This block carries the rear end of an electric cylinder and takes its whole thrust, 1,360 N either way, into the machine bed. Measure from its flat back face, forwards, and from the screw axis.

- Bed: 32 mm below the axis; two M6 screws 60 mm apart, 10 mm forward.
- Barrel: 39 mm square, starts at 20 mm, bore 25 mm; four tapped M5 holes on a 28 mm square, for M5 x 20 screws.
- Bearing pair: 22 mm outside, from 10 to 24 mm; only the outer rings may touch the block.
- A 12 mm collar turns between 24 and 28 mm.
- Bearing retainer: M24 x 1 thread from 0.5 to 5.5 mm, then a 21.5 mm nose.
- Rubber stop ring, 24 / 13 mm, glued on at 28 mm.
- Motor plate on the back face: four M4 screws on a 32 mm circle, reaching 8.5 mm in.

Room: 85 mm wide, 32 mm above the axis. 800 a year.

The block has to hold bearings, barrel and feet in line, so I mill it from 6061-T6 bar, with the bearing seat centred on a hole bored together with the spigot.

The body is 20 mm thick. A 24.95 mm spigot, 8 mm long, centres the barrel and gives the stop ring its face. The 22 mm bearing seat runs 24 mm deep, into the spigot, where 1.5 mm of wall remains around it. Its shoulder is open inside 18.5 mm, so it touches only the outer ring. A 13 mm hole clears the collar by 0.5 mm.

The M24 x 1 thread is tapped 8.5 mm deep and cored to 10 mm, so the tap's lead lies beyond the retainer's thread.

Barrel screws sit in counterbores 12 mm deep: 8 mm of metal is clamped and 12 mm of screw enters the barrel. The feet are 75 mm wide and 12 mm high, with the M6 heads sunk 6.5 mm.

The model, in OpenSCAD:

```openscad
// Rear block.

$fn = 96;

AXIS_HEIGHT = 32;
EDGE = 0.5;
BREAK = 0.3;
TAP_DRILL = [[3, 2.5], [4, 3.3], [5, 4.2]];
CLEARANCE = [[3, 3.4], [4, 4.5], [5, 5.5], [6, 6.6]];
COUNTERBORE = [[4, 8], [5, 9.5], [6, 11]];
FINE_PITCH = 1;  // of the threads inside
CORNER_R = 5;
BORE = 25;
TIE_SQUARE = 28;
TIE_SCREW = 5;
TIE_SINK = 12;
BLOCK_SIDE = 40;
BLOCK_LENGTH = 20;
FOOT_SPAN = 75;
FOOT_HEIGHT = 12;
FOOT_R = 3;
FOOT_PITCH = 60;
FOOT_SCREW = 6;
FOOT_SINK = 6.5;  // for ISO 4762 M6
SPIGOT_D = BORE - 0.05;
SPIGOT_LENGTH = 8;
BEARING_D = 22;
BEARING_WIDTH = 7;
BEARING_START = 10;
RING_RELIEF_D = 18.5;
RING_RELIEF = 0.5;
COLLAR_HOLE = 13;
RETAINER_THREAD = 24;
RETAINER_NOSE = 4.5;
RETAINER_TAP = BEARING_START - RETAINER_NOSE + 3 * FINE_PITCH;  // the tap's lead lies wholly beyond the retainer's thread
BEARING_END = BEARING_START + 2 * BEARING_WIDTH;
PLATE_CIRCLE = 32;
PLATE_SCREW = 4;
PLATE_TAP = 10;
PLATE_DRILL = 13;
eps = 0.01;

module block_outline() {
    // rounds only the inner corners, where the block meets the foot
    offset(r = -FOOT_R) offset(delta = FOOT_R) union() {
        offset(r = CORNER_R) square(BLOCK_SIDE - 2 * CORNER_R, center = true);
        translate([-BLOCK_SIDE / 2, -AXIS_HEIGHT]) square([BLOCK_SIDE, AXIS_HEIGHT]);
        translate([-FOOT_SPAN / 2, -AXIS_HEIGHT]) square([FOOT_SPAN, FOOT_HEIGHT]);
    }
}

// Cutter for a screw with its head at z = 0, toward +z.
module counterbore_hole(screw, sink, depth) {
    translate([0, 0, -eps]) {
        cylinder(d = lookup(screw, CLEARANCE), h = depth + 2 * eps);
        cylinder(d = lookup(screw, COUNTERBORE), h = sink + eps);
    }
}

module spigot() {
    r = SPIGOT_D / 2;
    end = BLOCK_LENGTH + SPIGOT_LENGTH;
    rotate_extrude()
        polygon([[0, 0], [r, 0], [r, end - EDGE], [r - EDGE, end], [0, end]]);
}

// Body, spigot and the holes for barrel and foot screws: outer (back) face at z = 0, spigot toward +z.
module end_block() {
    difference() {
        union() {
            linear_extrude(BLOCK_LENGTH) block_outline();
            spigot();
        }
        for (x = [-1, 1], y = [-1, 1])
            translate([x * TIE_SQUARE / 2, y * TIE_SQUARE / 2, 0])
                counterbore_hole(TIE_SCREW, TIE_SINK, BLOCK_LENGTH);
        for (x = [-1, 1])
            translate([x * FOOT_PITCH / 2, FOOT_HEIGHT - AXIS_HEIGHT, BLOCK_LENGTH / 2])
                rotate([90, 0, 0])
                    counterbore_hole(FOOT_SCREW, FOOT_SINK, FOOT_HEIGHT);
    }
}

// Cutter for a blind hole from the outer face.
module bore(d, depth) {
    translate([0, 0, -eps]) cylinder(d = d, h = depth + eps);
}

difference() {
    end_block();
    bore(COLLAR_HOLE, BLOCK_LENGTH + SPIGOT_LENGTH + eps);
    bore(RETAINER_THREAD, RETAINER_TAP);
    bore(RETAINER_THREAD - FINE_PITCH, BEARING_START);
    bore(BEARING_D, BEARING_END);
    bore(RING_RELIEF_D, BEARING_END + RING_RELIEF);
    translate([0, 0, BEARING_START - eps])
        cylinder(r1 = BEARING_D / 2 + BREAK + eps, r2 = BEARING_D / 2 - BREAK, h = 2 * BREAK + eps);
    for (a = [0, 90, 180, 270])
        rotate([0, 0, a]) translate([PLATE_CIRCLE / 2, 0, 0]) {
            bore(PLATE_SCREW, PLATE_TAP);
            bore(lookup(PLATE_SCREW, TAP_DRILL), PLATE_DRILL);
        }
}
```
